- Task: one half of a clamp that joins a level cross tube to a drone's landing leg. The payload tray hangs on the cross tube.
- Datum: the point where the two tube axes meet. Both tubes are 18 mm outside and lie in the split plane.
- The leg runs through, 22 degrees off vertical, its top leaning inboard. The cross tube runs inboard only.
- A 28 mm ring on the cross tube needs a face to rest on, 47 mm inboard.
- The other half has 3.4 mm holes for M3 screws. On the outboard side they are 17 mm across from the leg's axis, at -16, 7 and 30 mm up along it; on the inboard side, 17 mm across, at -16 and 30 mm.
- Load: about 185 N down and 75 N along the cross tube, 86 mm inboard.
- 160 a year, outdoors.

The load acts 86 mm from the leg, so it twists the joint with up to 16 N m. A short collar on each tube would leave that to a weak neck. I make one solid half with both grooves in it, milled from 6061: a 25 mm strip along the leg and a 28 mm strip along the cross tube, out to the ring at 47 mm.

Behind each tube remain 3.5 mm of metal. The long back edges are rounded by 8 mm, which takes off mass where it does little.

The screws sit in a 4 mm flange, 43 mm wide, beside the leg. This half has the M3 threads, so no nuts are needed behind it. The inboard side has no middle screw, because the cross tube passes there.

The split face lies 0.3 mm back from the tubes' axes. The screws therefore close on the tubes and not on the faces.

CAD program (FreeCAD, mm):

```python
"""Tray clamp back."""

import math
import FreeCAD as App
import Part
from FreeCAD import Vector


def sin(degrees):
    return math.sin(math.radians(degrees))


def cos(degrees):
    return math.cos(math.radians(degrees))


ROD_D = 18
SPLAY = 22
GRIP_W, GRIP_UP, GRIP_DOWN, GRIP_CROSS_W, GRIP_REACH = 25, 35, 21, 28, 47
GRIP_FLANGE_W, GRIP_FLANGE, GRIP_GAP, GRIP_ROUND = 43, 4.3, 0.3, 8
GRIP_SCREWS = [(a * cos(SPLAY) - s * sin(SPLAY), a * sin(SPLAY) + s * cos(SPLAY))
               for a, s in ((17, -16), (17, 7), (17, 30), (-17, 30), (-17, -16))]  # across and along the leg


def grip_block(width, top):
    """A tray clamp from the front: a strip along the leg and one along the cross tube."""
    height = top - GRIP_GAP
    strip = Part.makeBox(width, GRIP_UP + GRIP_DOWN, height, Vector(-width / 2, -GRIP_DOWN, GRIP_GAP))
    if width > GRIP_W:
        strip = strip.makeFillet(5, [e for e in strip.Edges if e.BoundBox.ZLength > 1])
    strip.rotate(Vector(0, 0, 0), Vector(0, 0, 1), SPLAY)
    cross = Part.makeBox(GRIP_REACH, GRIP_CROSS_W, height, Vector(-GRIP_REACH, -GRIP_CROSS_W / 2, GRIP_GAP))
    block = strip.fuse(cross).removeSplitter()
    corners = [e for e in block.Edges
               if e.BoundBox.ZLength > 1
               and abs(abs(e.CenterOfMass.y) - GRIP_CROSS_W / 2) < 0.01
               and e.CenterOfMass.x > 1 - GRIP_REACH]
    return block.makeFillet(3, corners)


def tray_clamp(hole_d):
    leg = Vector(-sin(SPLAY), cos(SPLAY), 0)
    body = grip_block(GRIP_W, GRIP_W / 2)
    sides = [e for e in body.Edges
             if e.CenterOfMass.z > GRIP_W / 2 - 0.01
             and 1 - GRIP_DOWN < e.CenterOfMass.dot(leg) < GRIP_UP - 0.1
             and e.CenterOfMass.x > 1 - GRIP_REACH]
    body = body.makeFillet(GRIP_ROUND, sides)
    body = body.fuse(grip_block(GRIP_FLANGE_W, GRIP_FLANGE)).removeSplitter()
    body = body.cut(Part.makeCylinder(ROD_D / 2, 4 * GRIP_UP, leg * (-2 * GRIP_UP), leg))
    body = body.cut(Part.makeCylinder(ROD_D / 2, GRIP_REACH, Vector(-GRIP_REACH, 0, 0), Vector(1, 0, 0)))
    for x, y in GRIP_SCREWS:
        body = body.cut(Part.makeCylinder(hole_d / 2, GRIP_W, Vector(x, y, -GRIP_W / 4)))
    return body.removeSplitter()


result = tray_clamp(3).mirror(Vector(0, 0, 0), Vector(0, 0, 1))
Part.show(result)
```
